Please design a tension roller for a toothed belt in a robot's shoulder. It runs on the belt's smooth back and turns its path by about 30°. The belt is 9 mm wide and pulls 115 N in use, which puts 2 × 115 × sin 15° = 60 N on the roller. The belt moves at only 16 mm/s.

The roller turns on a 624 bearing, 4 x 13 x 5 mm. The bearing's inner ring is clamped on an M4 bolt between two metal sleeves with 6.8 mm noses, and these must not rub. One sleeve widens to a 12 mm foot, 4 mm from the bearing. While the belt is slack, the space round the bolt is 37 mm across; it is open toward the belt, and the bolt slides 5 mm that way to tension it. Indoors, dry, one piece.

At 60 N and 16 mm/s, a plain PETG roller on the given bearing is enough. I make it 35 mm across, 1 mm clear of the wall while the belt is slack and about 5 mm once it is tight, so that the belt's back bends gently. The face is 11 mm wide for the 9 mm belt and has no flanges.

The bearing lies in the middle of the width. Its seat is open to one side and ends at a lip 3 mm thick. The lip's 11.2 mm bore carries the outer ring and clears the 6.8 mm sleeve by 2.2 mm. The lip ends 1 mm short of the sleeve's 12 mm foot, and its mouth is chamfered out to 13.6 mm to keep clear of it. A press fit in so small a print could squeeze the bearing, so the seat is bored to 13.05 mm and the ring is glued. The roller is printed with the seat upward, where the boring tool reaches it in one go.

The part in OpenSCAD (millimetres):

```openscad
// Shoulder roller.

$fn = 96;

SECOND_W = 9;
SECOND_TRACK_W = SECOND_W + 1;
B624 = [4, 13, 5];
GLUE_GAP = 0.05;
IDLER_R = 17.5;
eps = 0.01;

side = (SECOND_TRACK_W + 1 - B624[2]) / 2;

// A bore with a lead-in chamfer.
module seat(d, mouth, floor, lead = 0.4) {
    depth = abs(floor - mouth);
    translate([0, 0, mouth])
        rotate([floor > mouth ? 0 : 180, 0, 0])
            rotate_extrude()
                polygon([
                    [0, -eps],
                    [d / 2 + lead + eps, -eps],
                    [d / 2, lead],
                    [d / 2, depth],
                    [0, depth]
                ]);
}

difference() {
    translate([0, 0, -side])
        cylinder(r = IDLER_R, h = B624[2] + 2 * side);
    seat(11.2, -side, eps, lead = 1.2);
    seat(B624[1] + GLUE_GAP, B624[2] + side, 0);
}
```
